The ball head of a small webcam is made of two painted halves, and their joint runs over the crown. This part covers the joint there.

- The ball's outside radius is 28.5 mm and its wall is 1.8 mm thick.
- At the crown's middle is a hole of 4.1 mm, half of it in each shell. The part must fill it and find its place by it.
- It should hide at least 28 mm of the joint, measured along it.
- It goes on last, from outside, with the head already screwed together, and is cemented to the left half only.
- It carries no load beyond a finger's touch, and is used in dry rooms.
- Three are needed a year, without moulds.

A cap that follows the ball needs only to be thin. This one is an oval 32 mm long along the joint and 19 mm wide across it, cut from a spherical shell 1.1 mm thick. Its inside has the ball's own radius of 28.5 mm, so it lies close all over and gives the cement a broad face.

A 3.6 mm peg under its middle sits in the 4.1 mm hole. Powder printing can stray by some 0.2 mm on the peg and as much on the hole, so a 4 mm peg, with only 0.1 mm of play, could come out up to 0.3 mm too thick to enter. At 3.6 mm there is always at least 0.1 mm of play, and the cap covers the gap round the peg. It reaches 2.4 mm down, through the 1.8 mm wall, and has a chamfered tip to start it. The peg centres the cap within 0.45 mm, since the play is 0.9 mm at most; the cement keeps it from turning. On top is a fixed round boss, 7 mm across and 0.3 mm proud.

PA12 powder printing gives the double curve without a mould. The peg stands upright in the print, so that it comes out round.

The part in build123d (millimetres):

```python
"""Head cap."""

import math
from functools import cache
from build123d import *

LEAD_IN = 0.3
BALL_R = 28.5
CAP_SIZE = (16, 9.5)
CAP_T = 1.1
CUT, KEEP = Mode.SUBTRACT, Mode.INTERSECT


def outline(points, radius=0):
    with BuildSketch() as sketch:
        with BuildLine():
            Polyline(*points, close=True)
        make_face()
        if radius:
            fillet(sketch.vertices(), radius)
    return sketch.sketch


def turned(profile, points=((0, 0),), on=Plane.XY, mode=Mode.ADD):
    """Revolves a profile of (radius, height) about the plane's normal, once at each point."""
    with BuildPart() as round_piece:
        revolve(Plane.XZ * outline(profile), Axis.Z)
    with Locations(*[on.location * Pos(*point) for point in points]):
        add(round_piece.part, mode=mode)


def pegs(points, d, start, end, draft=0, tip=0, on=Plane.XY, mode=Mode.ADD):
    """Round pegs or holes from start to end, with a draft and a chamfer at the tip."""
    r, back = d / 2 - abs(end - start) * math.tan(math.radians(draft)), math.copysign(tip, end - start)
    turned([(0, start), (d / 2, start), *([(r, end - back), (r - tip, end)] if tip else [(r, end)]), (0, end)], points, on, mode)


@cache
def make_head_cap():
    """The dark oval on the crown, with the peg that locates it in the shells' hole. z = 0 is the ball's centre, and the joint runs along y."""
    with BuildPart() as cap:
        Sphere(BALL_R + CAP_T, rotation=(0, 90, 0))
        with BuildSketch(Plane.XY.offset(BALL_R / 2)):
            Ellipse(*CAP_SIZE[::-1])
        extrude(amount=BALL_R, mode=KEEP)
        Sphere(BALL_R, rotation=(0, 90, 0), mode=CUT)
        pegs([(0, 0)], 3.6, BALL_R + 0.5, BALL_R - 2.4, tip=LEAD_IN)  # enters the 4.1 hole even if both stray by 0.2
        pegs([(0, 0)], 7, BALL_R + 0.5, BALL_R + CAP_T + 0.3, tip=0.4)
    return cap.part


result = make_head_cap()
```
